A reclining backrest hangs on a pivot at each side and is pushed by one actuator, on the right; the member that links pivot, actuator and back frame is wanted alike for both sides, 4,000 a year, and as light as is sensible. Measured from the pivot, u up the back and w toward the user, it holds a 25 mm sleeve at (0, 0) and a 10 mm actuator pin at (−63, −136), whose fork has a slot 6.4 mm wide. Its inner face meets a frame tube spanning u −30 to 150 and w −90 to −50, and the end of a 60 × 30 mm cross tube centred at (50, −231), long side along u, which passes half the moment to the other side; the actuator gives 5,000 N.

The fork's slot fixes the thickness: 6 mm leaves 0.2 mm each side. I laser-cut the cheek from S355 plate, flat, so that one piece fits either side. The left one simply leaves its actuator hole empty.

At the pin the pressure is 5,000 / (10 × 6) = 83 MPa. The eye has a 14 mm radius round a 10.2 mm hole, which leaves 8.9 mm of metal; tearing out would take both sides, at 5,000 / (2 × 8.9 × 6) = 47 MPa.

The pivot hole is 25.2 mm, to locate the sleeve for welding. The foot runs 5 mm past the cross tube at each end and 2 mm below it, which gives the weld a ledge. The upper arm reaches up along the frame tube for its weld.

A five-sided window with rounded corners sits between these points. It takes out about 8,600 mm², or 0.4 kg a cheek.

The part in build123d (millimetres):

```python
"""Back cheek."""

import math
from build123d import *

TAB = 6
CLEAR, SINK = {3: 3.4, 4: 4.5, 5: 5.5, 6: 6.6}, {4: 9, 5: 11.2}
PLAY = 0.2
BOSS_D = 25
EYE_HOLE = 10.2
EYE_R = 13
RAIL_W = -70
SPACER_SPAN = (-30, 150)
RECLINE_LEVER = (-63, -136)
TORQUE_TUBE, TORQUE_AT = (60, 30), (50, -231)  # it passes half of the recline moment to the left cheek
CHEEK_WINDOW = [(-26, -128, 12), (30, -200, 10), (72, -200, 10), (102, -106, 10), (-8, -102, 12)]


def way(degrees):
    return Vector(math.cos(math.radians(degrees)), math.sin(math.radians(degrees)))


def bends(corners, inset=0.0):
    """Each corner (x, y, radius) of a polygon, counter-clockwise and moved in by inset, as (centre, radius, first heading, turn).
    Radii shrink where two neighbours need more than their side gives; a hollow corner's radius is negative."""
    if sum(a[0] * b[1] - b[0] * a[1] for a, b in zip(corners, corners[1:] + corners[:1])) < 0:
        corners = corners[::-1]
    spots, n = [Vector(x, y) for x, y, _ in corners], len(corners)
    sides = [spots[(k + 1) % n] - spots[k] for k in range(n)]
    headings = [math.degrees(math.atan2(s.Y, s.X)) for s in sides]
    turns = [(headings[k] - headings[k - 1] + 180) % 360 - 180 for k in range(n)]
    tangents = [math.tan(math.radians(t / 2)) for t in turns]
    needs = [corners[k][2] * abs(tangents[k]) for k in range(n)]
    shares = [min(1, 0.94 * sides[k].length / max(needs[k] + needs[(k + 1) % n], 1e-9)) for k in range(n)]
    out = []
    for k in range(n):
        radius = math.copysign(corners[k][2] * min(shares[k], shares[k - 1]), turns[k])
        left = radius - inset if (radius - inset) * turns[k] > 0 and radius else 0
        normal, ahead = way(headings[k - 1] + 90), way(headings[k - 1])
        out.append((spots[k] - ahead * (inset + left) * tangents[k] + normal * (inset + left), left, headings[k - 1], turns[k]))
    return out


def outline(corners, inset=0.0):
    """The face inside a polygon with rounded corners."""
    arcs = [[centre + way(heading + turn * f - 90) * radius for f in (0, 0.5, 1)] for centre, radius, heading, turn in bends(corners, inset)]
    edges = []
    for arc, after in zip(arcs, arcs[1:] + arcs[:1]):
        if (arc[0] - arc[2]).length > 1e-6:
            edges.append(Edge.make_three_point_arc(*arc))
        edges.append(Edge.make_line(arc[2], after[0]))
    return Face(Wire(edges))


def around(*circles):
    """The corners of the shape that wraps circles (x, y, radius), taken counter-clockwise; a negative radius is a hollow."""
    lines = []
    for (x0, y0, r0), (x1, y1, r1) in zip(circles, circles[1:] + circles[:1]):
        out = way(math.degrees(math.atan2(y1 - y0, x1 - x0) - math.acos((r0 - r1) / math.hypot(x1 - x0, y1 - y0))))
        lines.append((out, out.dot(Vector(x0, y0)) + r0))
    return [((p * b.Y - q * a.Y) / a.cross(b).Z, (q * a.X - p * b.X) / a.cross(b).Z, abs(c[2])) for (a, p), (b, q), c in zip(lines[-1:] + lines, lines, circles)]


def pierced(corners, holes=(), windows=(), inset=0.0):
    """A flat outline with holes [(diameter, [centres])] and windows [corners]."""
    with BuildSketch() as flat:
        add(outline(corners, inset))
        for d, centres in holes:
            with Locations(*centres):
                Circle(d / 2, mode=Mode.SUBTRACT)
        for window in windows:
            add(outline(window), mode=Mode.SUBTRACT)
    return flat.sketch


def plate(t, corners, holes=(), windows=(), inset=0.0, sunk=()):
    """A flat piece t thick. sunk: centres of countersunk holes for M5."""
    with BuildPart() as piece:
        extrude(pierced(corners, holes, windows, inset), amount=t, dir=(0, 0, 1))
        if sunk:
            with Locations(*[(x, y, t) for x, y in sunk]):
                CounterSinkHole(CLEAR[5] / 2, SINK[5] / 2, counter_sink_angle=90)
    return piece.part


SIDES = (-1, 1)

(u, w), (wide, high) = TORQUE_AT, TORQUE_TUBE
foot = [(u + s * wide / 2, w - high / 2 + 3, 5) for s in SIDES]
shape = around((0, 0, 26), (*RECLINE_LEVER, EYE_R + 1), *foot, (SPACER_SPAN[1] - 14, RAIL_W - 6, 6), (SPACER_SPAN[1] - 14, RAIL_W + 8, 6))

result = plate(TAB, shape, [(BOSS_D + PLAY, [(0, 0)]), (EYE_HOLE, [RECLINE_LEVER])], [CHEEK_WINDOW])
```
